- This part holds an instrument's lid shut and lets it go when a button is pressed.
- Datum: its pivot axis, a 3.9 mm pin between two brackets whose inner faces are at x ±22.3. y to the rear, z up.
- It holds down two plastic pads on the lid: tops at z = 121.5, 34 mm wide, centred at x ±61, from y = −2.6 to 3.4. The lid pulls up with 50 N in all.
- The button's two M3 posts end at y = 9, at z = 84 and 54. A press moves it 4 mm rearward.
- A return spring pushes forward with 14 N at z = 28, round a 4 mm post whose head stops the part at y = 9.
- A fixed tongue at z = 88 stops it when pressed. Pushes reach 100 N.
- On closing, the pads come down from above and must push it aside.
- Ethanol may drip on it. 1,000 a year.

One folded piece of 1.5 mm stainless 304 links button, spring and both pads. It resists ethanol without paint, which would wear off at the hooks.

- **Body:** a channel 44 mm wide, with a pivot hole in each cheek. Its web takes the button's screws and the spring. A crossbar 150 mm wide and 20.5 mm high carries two hooks, each 28 mm wide.
- **Hooks:** each is folded forward and down, 35 degrees from vertical. The outside is the ramp that the pads push aside. The tip bears 9 mm ahead of the middle of the web: 25 N x 9 mm / 10.5 mm³ = 21 MPa.
- **Staying shut:** the tips bear less than 1 mm behind the pivot, so the pull has almost no lever, and what it has closes the latch.
- **Release:** 2.7 degrees gives 4 mm at the button and 5.7 mm at the hooks, against about 3 mm of hold.
- **Tips:** ground flat after bending, about 0.85 mm wide, so that no sharp edge cuts the pads.

CAD program (CadQuery, mm):

```python
"""Latch rocker. Pivots under its hooks, so that the lid's pull does not open it; their tips are ground flat, to slide on the lid's pads.
The origin is the instrument's, not the pivot: here the pivot axis lies at y = -133, z = 42."""

from itertools import pairwise
from math import cos, radians, sin
import cadquery as cq

BAND_LOW = 152.5
STEP_FRONT = -124
BUTTON_Z = 126
SHEET = 1.5
PIN_Z = 42
ROCKER_PIN_Y = -133
ROCKER_HALF = 22
LATCH_SPRING_Z = 70
HOOK_X = 61
HOOK_W = 28
HOOK_BEND = 145
HOOK_LEG = 14
HOOK_FLAT = 0.4
CATCH_Z = 163.5


def strip(plane, start, end, *line):
    """Sheet that is bent along a line, with inner radii of one thickness; the metal lies to the line's left."""
    line = [cq.Vector(point) for point in line]
    left = [cq.Vector(a.y - b.y, b.x - a.x, 0).normalized() for a, b in pairwise(line)]
    other = [p + (m + n) * (SHEET / (1 + m.dot(n))) for p, m, n in zip(line, left[:1] + left, left + left[-1:])]
    section = cq.Workplane(plane).workplane(offset=start)
    sheet = section.polyline([(p.x, p.y) for p in line + other[::-1]]).close().extrude(end - start)
    for p, q, m, n in zip(line[1:], other[1:], left, left[1:]):
        inner, outer = (q, p) if m.cross(n).z > 0 else (p, q)
        for corner, r in ((inner, SHEET), (outer, 2 * SHEET)):
            middle = section.plane.toWorldCoords((corner.x, corner.y, (end - start) / 2))
            sheet = sheet.edges(cq.selectors.NearestToPointSelector(middle.toTuple())).fillet(r)
    return sheet


HOOK_WAY = cq.Vector(-sin(radians(HOOK_BEND)), cos(radians(HOOK_BEND)), 0)
HOOK_TIP = cq.Vector(STEP_FRONT + HOOK_LEG * HOOK_WAY.x, CATCH_Z + 0.04 - HOOK_FLAT, 0)

ridge, bar_low, bar_top = HOOK_TIP - HOOK_WAY * HOOK_LEG, BUTTON_Z + 8, BAND_LOW + 2
front = cq.Workplane("XZ", origin=(0, STEP_FRONT, 0))

cheek = strip("XY", PIN_Z - 8, bar_low - 3, (ROCKER_HALF, ROCKER_PIN_Y - 6.5), (ROCKER_HALF, STEP_FRONT + SHEET), (0, STEP_FRONT + SHEET))
neck = front.moveTo(0, BUTTON_Z).rect(ROCKER_HALF - 2 * SHEET, bar_top - BUTTON_Z, centered=False).extrude(-SHEET)
bar = front.moveTo(0, bar_low).rect(HOOK_X + HOOK_W / 2, bar_top - bar_low, centered=False).extrude(-SHEET)
hook = strip("YZ", HOOK_X - HOOK_W / 2, HOOK_X + HOOK_W / 2, HOOK_TIP, ridge, (STEP_FRONT, bar_low))
hook = hook.cut(
    cq.Workplane("YZ")
    .moveTo(HOOK_TIP.x - 2, bar_top)
    .rect(4, HOOK_TIP.y + HOOK_FLAT - bar_top, centered=False)
    .extrude(HOOK_X + HOOK_W)
)

rocker = cheek.union(neck).union(bar).union(hook).mirror("YZ", union=True)

button_holes = front.pushPoints([(0, BUTTON_Z - z) for z in (0, 30)]).circle(3.4 / 2).extrude(-SHEET)
pin_holes = cq.Workplane("YZ").moveTo(ROCKER_PIN_Y, PIN_Z).circle(4.1 / 2).extrude(ROCKER_HALF, both=True)
spring_slot = front.moveTo(0, LATCH_SPRING_Z + 0.25).slot2D(5.1, 4.4, 90).extrude(-SHEET)
rocker = rocker.cut(button_holes).cut(pin_holes).cut(spring_slot)

result = rocker
```
